In a robot vacuum's bin, air rises from the dust box through a pleated filter. We need the tray that carries this filter, keeps fluff off its pleats and lifts out with it.

Zero is the filter's centre, on the ledge where the tray's seal lies; y forward, z up, in mm. At its top, z 15.5, the room is 135.6 wide (x ±67.8) and runs from y −32.8 to 46.4, with 2 mm corners; its walls lean in by 0.6°, which takes 0.16 off each side at the ledge. A foam seal, 1.5 thick, goes under the tray's edge and is squeezed to 1. The ledge is 1.6 wide along the sides and the back. The front has none: there the seal, cut 0.25 larger than the room all round, bears on the wall with its edge. The filter is 112 × 54 × 8, and ribs on the lid press on its top at z 10.6. The lid's underside is at z 13.9.

The filter must not fall off when the tray is tipped over a waste bin, yet come off by hand. Dusty, sometimes damp. 60,000 a year.

The heights leave 10.6 − 8 − 1 = 1.6 mm for the tray's plate. Moulded ABS is stiff enough, since the rising air pushes the filter up against the lid and not down on the tray.

The plate is 134.8 × 78.4 mm, which at its height is 0.25 mm clear of the room's leaning walls. Under the filter it is a grid of 24 slots, each 7 × 22.5 mm. They leave 24 × 7 × 22.5 = 3,780 mm² open, some 62% of the filter's area. But slots 7 mm wide stop only clumps: hair and smaller fluff pass them. So a nylon mesh with 0.5 mm openings is glued under the bars; with 0.2 mm threads it leaves (0.5 / 0.7)² = 51% of the slots open, about 1,930 mm². The mesh is a piece of its own, like the seal, cut to 109.5 × 51.5 mm. Where its threads cross it is 0.4 mm thick, and it lies in a recess of that depth, 110 × 52 mm, so that a finger wiping off the fluff doesn't catch its edge. The bars between the slots are 1.9 mm wide, more than the 1.2 mm of thickness that the recess leaves them, so they fill well.

Low fences along the long sides place the filter with 0.1 mm of room. A sprung hook at each short end laps over its frame by 0.5 mm, so it stays on when tipped and still unclips. Slides in the mould form the room under the hooks.

In front of the filter stands a fin 40 mm wide and 10.3 high, for two fingers. It ends 1 mm under the lid.

The part in build123d (millimetres):

```python
"""Filter tray. The coarse grid under the fine filter; two hooks hold the filter, and a fin lifts both out.
Drawn where it sits in the robot: the brief's zero is at (0, -105, 53) here."""

from math import copysign
from build123d import *

DRAFT = 1
SLIGHT = 0.6
THIN = 1.8
CORNER, ROOT = 1, 0.6  # radii: where two walls meet, and at the foot of a rib or boss
SIDES = (1, -1)  # right, left
BODY_R = 172.5
BIN_FRONT = -56
DUST_X = 66
DUST_Y = (-136, -68)
LID_UNDER = 66.9
FILTER, FILTER_Y, TRAY_Z, TRAY_T = (112, 54, 8), -105, 54, 1.6
MESH_T = 0.4  # nylon mesh with 0.5 openings, a piece of its own
REARWARD = Plane.XZ


def rect(x0, x1, y0, y1, r=0):
    with BuildSketch() as s:
        with Locations(((x0 + x1) / 2, (y0 + y1) / 2)):
            Rectangle(abs(x1 - x0), abs(y1 - y0))
        if r:
            fillet(s.vertices(), r)
    return s.sketch


def oblong(w, h, at=(0, 0), r=0):
    return rect(at[0] - w / 2, at[0] + w / 2, at[1] - h / 2, at[1] + h / 2, r)


def discs(d, *points):
    with BuildSketch() as s:
        with Locations(*(points or [(0, 0)])):
            Circle(d / 2)
    return s.sketch


def poly(*points, r=0):
    clockwise = sum(a[0] * b[1] - a[1] * b[0] for a, b in zip(points, points[1:] + points[:1])) < 0
    with BuildSketch() as s:
        Polygon(*(points[::-1] if clockwise else points), align=None)
        if r:
            fillet(s.vertices(), r)
    return s.sketch


def block(outlines, z0, z1, draft=DRAFT, on=Plane.XY):
    """Outlines extruded from height z0 to z1, narrowing on the way by the draft."""
    faces = [f for outline in (outlines if isinstance(outlines, list) else [outlines]) for f in outline.faces()]
    solids = [extrude(f, abs(z1 - z0), dir=(0, 0, 1), mode=Mode.PRIVATE).solid() for f in faces]
    if draft:
        solids = [s.draft([f for f in s.faces() if abs(f.normal_at().Z) < 0.5], Plane.XY, draft) for s in solids]
    solids = [on.offset(z0).location * (s if z1 > z0 else s.mirror(Plane.XY)) for s in solids]
    return solids if len(solids) > 1 else solids[0]


def pad(*sizes, **words):
    add(block(*sizes, **words))


def pocket(*sizes, **words):
    add(block(*sizes, **words), mode=Mode.SUBTRACT)


def creases(solid):
    """The edges at which two faces meet at more than 30 degrees, the longest first."""
    normals = {}
    for face in solid.faces():
        for edge in face.edges():
            normals.setdefault(edge, []).append(face.normal_at(edge @ 0.5))
    return sorted((edge for edge, pair in normals.items() if len(pair) == 2 and pair[0].get_angle(pair[1]) > 30), key=lambda edge: -edge.length)


def level(edge, z):
    return all(abs((edge @ t).Z - z) < 0.01 for t in (0, 0.5, 1))


def footed(shape, z, r=CORNER):
    """A wall or boss that stands on a floor at height z, with a radius round its foot."""
    floor = block(discs(4 * BODY_R), z, z + copysign(1, z - shape.center().Z), 0)
    both = (floor + shape).solid()
    return Part() + (both.fillet(r, [e for e in creases(both) if level(e, z) and e not in floor.edges()]) - floor)


def plenum(grow=0):
    """The clean room over the filter."""
    return rect(-DUST_X - THIN - grow, DUST_X + THIN + grow, DUST_Y[0] - THIN - grow, BIN_FRONT - 2.6 + grow, 2 + grow)


top, (w, h, t) = TRAY_Z + TRAY_T, FILTER
hook = [(0, 0), (1.4, 0), (1.2, t + 1.8), (0.5, t + 1.8), (-0.6, t + 0.4), (-0.6, t), (0, t)]
with BuildPart() as p:
    pad(plenum(-0.4), TRAY_Z, top, 0)
    pad([oblong(w - 12, 1.5, (0, FILTER_Y + s * (h / 2 + 0.85))) for s in SIDES], top, top + 3, SLIGHT)
    pad([poly(*[(s * (w / 2 + 0.1 + u), top + v) for u, v in hook]) for s in SIDES], -FILTER_Y - 5, -FILTER_Y + 5, 0, REARWARD)
    add(footed(block(oblong(40, 1.6, (0, DUST_Y[1])), top, LID_UNDER - 1, SLIGHT), top, ROOT))
    pocket([oblong(7, 22.5, (8.9 * (k - 5.5), FILTER_Y + s * 12.2), 1) for k in range(12) for s in SIDES], TRAY_Z, top, 0)
    pocket(oblong(w - 2, h - 2, (0, FILTER_Y), 1), TRAY_Z, TRAY_Z + MESH_T, 0)  # the mesh is glued in here, under the bars

result = p.part
```
